Opposite posts of a garden pool are pushed apart by the water, and a tie under the floor joins their feet so that the two thrusts cancel, 8.1 kN at the most. The wall lines are 4,550 mm apart, and each foot has three M10 threads on the tie's line, 313, 433 and 553 mm inside its wall. Each tie is made up of three of these pieces, all alike, bolted end to end with the same pattern of three M10 bolts; they lie flat in damp sand, the outer ones partly under a steel plate, and the pool maker needs 27,000 a year.

Pure tension calls for a flat strip, and a strip also lies flat under the plate. I punch it from galvanised steel, 50 mm wide and 1.9 mm thick, with three 11 mm holes at 120 mm pitch from each end.

The holes decide the strength. The net section is (50 - 11) × 1.9 = 74 mm², so 8.1 kN gives 109 MPa. Each bolt passes 2.7 kN, which is 142 MPa of bearing on the strip. The end holes sit 28 mm from the edge, two and a half hole widths, against tearing out.

The length follows from the span. From end to end the tie measures 3,980 mm, and two laps of 296 mm add 592 mm. A third of that sum is 1,524 mm. Since both ends are the same, no piece can be laid the wrong way round.

The model, in OpenSCAD:

```openscad
// Strap.

$fn = 96;

END_R = 2275;
ANCHOR_Y = 313;
ANCHOR_PITCH = 120;
ANCHORS = 3;
STRAP_HOLE = 11;
STRAP_W = 50;
STRAP_T = 1.9;
STRAP_END = 28;
STRAP_LAP = 2 * STRAP_END + (ANCHORS - 1) * ANCHOR_PITCH;
STRAP_L = (2 * (END_R - ANCHOR_Y + STRAP_END) + 2 * STRAP_LAP) / 3;
ANCHOR_ROW = [for (k = [0 : ANCHORS - 1]) k * ANCHOR_PITCH];
STRAP_HOLES = [for (y = ANCHOR_ROW) for (x = [STRAP_END + y, STRAP_L - STRAP_END - y]) x];

module strap() {
    linear_extrude(STRAP_T)
        difference() {
            translate([0, -STRAP_W / 2])
                square([STRAP_L, STRAP_W]);
            for (x = STRAP_HOLES)
                translate([x, 0])
                    circle(d = STRAP_HOLE);
        }
}

strap();
```
